Carrier for a centrifuge's lid lock, 2,000 a year. Datum: the pawl's pivot; x right, y up, z to the front.

- Pawl: 3 thick, centred on z 0, on an M4 shoulder screw. Its tail, 10 wide, must stop 5° past the locked place, swinging left.
- Lid hook: comes down through x −2 to 10, z ±2, to y 32, and needs guiding. Its heel, x 10 to 12.5, lands at y 50.
- Two switches, 6.4 thick, centred on z 0, with M2 screws 9.5 apart about (12.5, 17.8) and (7.2, −62.2).
- Solenoid: top face at y 47, M4 screws at x −74 and −46, z 0.
- Deck: underside y 50, M4 screws from above at x −27 and 35, z 5.5. Its slot for the hook narrows to x −7 to 15, z ±3.8 at the underside.
- Base: top y −150, M4 screws from below at x −8 and 10, z 10.
- Wires of the solenoid and switches: held to the post by a cable tie through a 4 mm hole at (14, −95).

Room: z −20 to 34. Load: 370 N up at the pivot, 340 N down at the heel. Spills drip through.

The lid's pull has to reach the base without passing through the deck, so the frame is a post from y −150 to 50. It is one piece of 3 mm mild steel, laser cut, bent and zinc plated.

Its upright web has its front at z −3.2, which sets pawl and switches in line. Pivot, stop and switch holes all lie in that web and are drilled after bending in one jig, so nothing on the frame needs adjusting. The stop is an M4 cap screw at (−11.1, −29.1).

The top plate holds the solenoid and meets the deck. Together with the web it walls the hook in: 1.2 mm behind, 1.8 mm in front and 0.7 mm at its back. The edge beside the hook catches the heel.

The foot turns forward. The pull acts 10 mm from its screws: 370 x 10 / 41 = 90 MPa across the line of the 5.4 mm nut holes, against a yield of 235.

The part in OpenSCAD (millimetres):

```openscad
// Lock frame. A post that is bolted to the base: it takes the lid's pull, carries the deck, and walls the hook in behind, in front and at its back.

$fn = 96;
eps = 0.01;

WALL = 3;
Z_BASE = 20;
Z_DECK = 225;
X_SLOT = 37;
Y_LOCK = -131;
THROAT = [22, 7.6];  // the slot narrows to this, and leads the hook into the lock
DECK_SCREWS = [for (x = [-31, 31]) [X_SLOT + x, Y_LOCK - 5.5, Z_DECK]];
LOCK = [X_SLOT - 4, Y_LOCK, 172];  // the lock's origin; its y points up, its z to the front
THICK = 3;
LOCK_TOP = Z_DECK - WALL - LOCK.z;
HOOK_FOOT = 32;
STEM = [2, 10];
HOOK_PLAY = 0.7;
PAWL_EMPTY = -5;
TAIL_L = 48;
TAIL_HALF = 5;
SOLENOID_X = -60;
SOLENOID_PITCH = 28;
SWITCH_T = 6.4;
SWITCH_PITCH = 9.5;
LEVER_PIVOT = [8.6, 7.6];
ROLLER_AT = [-16, 3.4];
ROLLER_R = 2.4;
LEVER_SET = 3;
ROLLER_TOP = LEVER_PIVOT + [
    ROLLER_AT.x * cos(LEVER_SET) + ROLLER_AT.y * sin(LEVER_SET),
    ROLLER_AT.y * cos(LEVER_SET) - ROLLER_AT.x * sin(LEVER_SET) + ROLLER_R
];
SWITCHES = [for (p = [[5.3, HOOK_FOOT], [0, -TAIL_L]]) p - ROLLER_TOP];  // under the hook, and under the pawl's tail
WEB_Z = -SWITCH_T / 2;
POST_X = [-18, 20];
TIE_HOLE = [14, -95];
SWITCH_HOLES = [for (switch = SWITCHES, s = [-1, 1]) [switch.x + s * SWITCH_PITCH / 2, switch.y, WEB_Z]];
SOLENOID_SCREWS = [for (s = [-1, 1]) [SOLENOID_X + s * SOLENOID_PITCH / 2, LOCK_TOP, 0]];
STOP = [-TAIL_HALF - 3.5, -30, WEB_Z];  // the head of an M4 cap screw, turned with the pawl
LOCK_FEET = [for (x = [-8, 10]) [LOCK.x + x, Y_LOCK - 10]];
BASE_T = 2;
Z_TRAY = Z_BASE + BASE_T;

left = POST_X[0];
right = POST_X[1];
neck = STEM[1] + HOOK_PLAY;
end = 44;
front = 28;
lip = THROAT[1] / 2;
low = Z_TRAY - LOCK.z + 2 * THICK;
high = LOCK_TOP - 2 * THICK;

// A point of the machine, in the lock's frame.
function in_lock(p) = [p.x - LOCK.x, p.z - LOCK.z, LOCK.y - p.y];

function unit(v) = v / norm(v);

// The arc of radius r that rounds corner p between its neighbours a and b.
function corner_arc(a, p, b, r) =
    let (
        u = unit(a - p),
        v = unit(b - p),
        half = acos(u * v) / 2,
        centre = p + unit(u + v) * r / sin(half),
        from = p + u * r / tan(half) - centre,
        start = atan2(from.y, from.x),
        sweep = sign(cross(p - a, b - p)) * (180 - 2 * half),
        n = ceil($fn * abs(sweep) / 360)
    )
    [for (i = [0:n]) centre + r * [cos(start + sweep * i / n), sin(start + sweep * i / n)]];

// A polygon of [x, y, corner radius].
module rounded_polygon(corners) {
    n = len(corners);
    xy = [for (c = corners) [c.x, c.y]];
    polygon([
        for (i = [0:n - 1])
            each corners[i][2] == 0
                ? [xy[i]]
                : corner_arc(xy[(i + n - 1) % n], xy[i], xy[(i + 1) % n], corners[i][2])
    ]);
}

// A flange of sheet t, bent up at radius t; the origin is the middle of the flat's edge, on its underside, and y points outward.
module flange(width, length, t) {
    step = 360 / $fn;
    rotate([90, 0, 90])
        linear_extrude(width, center = true)
            polygon(concat(
                [[-eps, 0]],
                [for (a = [-90:step:0]) [2 * t * cos(a), 2 * t + 2 * t * sin(a)]],
                [[2 * t, 2 * t + length], [t, 2 * t + length]],
                [for (a = [0:-step:-90]) [t * cos(a), 2 * t + t * sin(a)]],
                [[-eps, t]]
            ));
}

// Goes down from the origin.
module hole(r, depth) {
    translate([0, 0, -depth - eps])
        cylinder(r = r, h = depth + 2 * eps);
}

module countersunk_hole(r, head_r, depth) {
    hole(r, depth);
    translate([0, 0, r - head_r])
        cylinder(r1 = r, r2 = head_r + eps, h = head_r - r + eps);
}

// For the clinch nuts under the deck and over the base.
module lock_nut_holes() {
    for (screw = DECK_SCREWS)
        translate(in_lock(screw - [0, 0, WALL]))
            rotate([-90, 0, 0])
                hole(2.7, THICK);
    for (foot = LOCK_FEET)
        translate(in_lock([foot.x, foot.y, Z_TRAY]))
            rotate([90, 0, 0])
                hole(2.7, THICK);
}

module web() {
    translate([0, 0, WEB_Z - THICK])
        linear_extrude(THICK)
            difference() {
                rounded_polygon([
                    [left, low, 0], [right, low, 0], [right, -20, 5], [end, 15, 5],
                    [end, high, 0], [neck, high, 0], [neck, high - 4, 0],
                    [-2, high - 4, 0], [-2, 24, 5], [left, 4, 5]
                ]);
                translate(TIE_HOLE)
                    circle(2);
            }
}

module top() {
    translate([0, LOCK_TOP, 0])
        rotate([90, 0, 0])
            linear_extrude(THICK)
                rounded_polygon([
                    [-88, -9, 2], [-7, -9, 2], [-7, lip, 2],
                    [end, lip, 0], [end, front, 2], [-88, front, 2]
                ]);
}

module frame() {
    difference() {
        union() {
            web();
            translate([(left + right) / 2, low, WEB_Z - THICK])
                mirror([0, 1, 0])
                    flange(right - left, 18, THICK);
            translate([(neck + end) / 2, high, WEB_Z - THICK])
                flange(end - neck, 5, THICK);
            top();
        }
        lock_nut_holes();
        for (at = SOLENOID_SCREWS)
            translate(at)
                rotate([-90, 0, 0])
                    countersunk_hole(2.25, 4.2, THICK);
        // tapped
        translate([0, 0, WEB_Z])
            hole(4 / 2, THICK);
        rotate([0, 0, PAWL_EMPTY])
            translate(STOP)
                hole(4 / 2, THICK);
        for (at = SWITCH_HOLES)
            translate(at)
                hole(2 / 2, THICK);
    }
}

frame();
```
